A 6.6 kg battery, 144 wide, 226 long and 135 mm high, slides into a driverless vehicle from the tail and must be held in place, yet come out quickly. It runs on 3 mm glide strips with 3.5 mm of squeezed foam on each side, and is kept in by a removable bar with M4 screws 87 mm either side of the centre, 88 mm above the frame plate, its inner face 116.5 mm behind the battery's middle. The frame plate has M4 threads on a 90 x 170 mm pattern centred under the battery, fixed legs of the frame stand 80 mm from the centre line beside the battery, and swinging parts pass 81 mm from it there and about 100 mm beside the bar. The vehicle brakes at up to 2.4 m/s2, the battery is pushed home by hand, and 200 are built a year.

Braking asks for only 6.6 x 2.4 = 16 N, so a hand shoving the pack home is the harder load. A folded tray of 1.5 mm DC01 is enough.

The inside width is 144 + 2 x 3.5 = 151 mm, which makes it 154 outside and leaves 3 mm to the frame's legs and 4 mm to the swinging parts. The side walls are 100 mm high, so they guide the pack over most of its height. The tail end is open. At the far end the floor turns up into a 60 mm stop, and the retainer's foam presses the pack against it.

Near the tail, a strip of each side wall runs on and bends outward into an ear for the bar's screw. The sheet is too thin to tap, so each ear takes an M4 clinch nut. The whole box is one laser-cut blank, with the ears bent first, then powder-coated. Four screws through the floor hold it down.

CAD program (FreeCAD, mm):

```python
"""Battery box."""

import math
import FreeCAD as App
import Part
from FreeCAD import Vector

BASE_Z = 25
BASE_T = 4
BASE_TOP = BASE_Z + BASE_T
BATTERY = (144, 226, 135)
BATTERY_Y = -153
BOX_T, BOX_H, BOX_STOP, BOX_SCREWS = 1.5, 100, 60, (90, 170)
GUIDE_FITTED = 3.5
BOX_W = BATTERY[0] + 2 * (BOX_T + GUIDE_FITTED)
FOAM_FITTED = 3.5
RETAINER, RETAINER_Z, RETAINER_X = (194, 20, 4), 117, 87
RETAINER_Y = BATTERY_Y - BATTERY[1] / 2 - FOAM_FITTED
CLEAR = {3: 3.4, 4: 4.5, 5: 5.5, 6: 6.6, 8: 9, 10: 11}
CLINCH_HOLE = 5.4
SIDES = (-1, 1)
CORNERS = [(sx, sy) for sy in SIDES for sx in SIDES]


def beside(points, d):
    """The corners of a line that runs d to the left of these."""
    left = [Vector(0, 0, 1).cross(b - a).normalize() for a, b in zip(points, points[1:])]
    return [q + (a + b) * (d / (1 + a.dot(b))) for q, a, b in zip(points, [left[0], *left], [*left, left[-1]])]


def rounded(points, radii):
    """Lines through the points, with an arc at each corner."""
    edges = []
    start = points[0]
    for a, b, c, r in zip(points, points[1:], points[2:], radii):
        u, v = (b - a).normalize(), (c - b).normalize()
        half = u.getAngle(v) / 2
        run = r * math.tan(half)
        middle = b + (v - u).normalize() * (r / math.cos(half) - r)
        end = b + v * run
        edges.append(Part.makeLine(start, b - u * run))
        edges.append(Part.Arc(b - u * run, middle, end).toShape())
        start = end
    return [*edges, Part.makeLine(start, points[-1])]


def folded(points, t):
    """The section of a bent sheet: one face runs through the points, the other t to their left. Inside radius t."""
    p = [Vector(*c) for c in points]
    q = beside(p, t)
    left = [(b - a).cross(c - b).z > 0 for a, b, c in zip(p, p[1:], p[2:])]
    there = rounded(p, [2 * t if k else t for k in left])
    back = rounded(q[::-1], [t if k else 2 * t for k in left[::-1]])
    return Part.Face(Part.Wire([*there, Part.makeLine(p[-1], q[-1]), *back, Part.makeLine(q[0], p[0])]))


def pattern(w, l, at=(0, 0)):
    return [(at[0] + sx * w / 2, at[1] + sy * l / 2) for sx, sy in CORNERS]


RETAINER_XY = [(s * RETAINER_X, 0) for s in SIDES]


def bore(places, d, depth=30, axis=Vector(0, 0, 1)):
    """Cylinders for holes through a part, each centred on its place."""
    return [Part.makeCylinder(d / 2, depth, place - axis * (depth / 2), axis) for place in places]


x, l, ear, z = BOX_W / 2, BATTERY[1] / 2, RETAINER_Y - BATTERY_Y, RETAINER_Z - BASE_TOP

tray = folded([(-x, BOX_H), (-x, 0), (x, 0), (x, BOX_H)], BOX_T).extrude(Vector(0, 0, 2 * l - 14))
tray.Placement = App.Placement(Vector(0, l - 10, 0), App.Rotation(Vector(1, 0, 0), 90))

stop = folded([(l - 10, 0), (l + BOX_T, 0), (l + BOX_T, BOX_STOP)], BOX_T).extrude(Vector(0, 0, 2 * (x - 20)))
stop.Placement = App.Placement(Vector(20 - x, 0, 0), App.Rotation(Vector(1, 1, 1), 120))

tab = folded([(x - BOX_T, 4 - l), (x - BOX_T, ear), (RETAINER[0] / 2, ear)], BOX_T).extrude(Vector(0, 0, RETAINER[1]))
tabs = [tab, tab.mirror(Vector(0, 0, 0), Vector(1, 0, 0))]
for tab in tabs:
    tab.translate(Vector(0, 0, z - RETAINER[1] / 2))

part = tray.multiFuse([stop, *tabs]).removeSplitter()

holes = bore([Vector(px, py, 0) for px, py in pattern(*BOX_SCREWS)], CLEAR[4])
holes += bore([Vector(px, ear, z) for px, py in RETAINER_XY], CLINCH_HOLE, 4 * BOX_T, Vector(0, 1, 0))
for hole in holes:
    part = part.cut(hole)

result = part
Part.show(result)
```
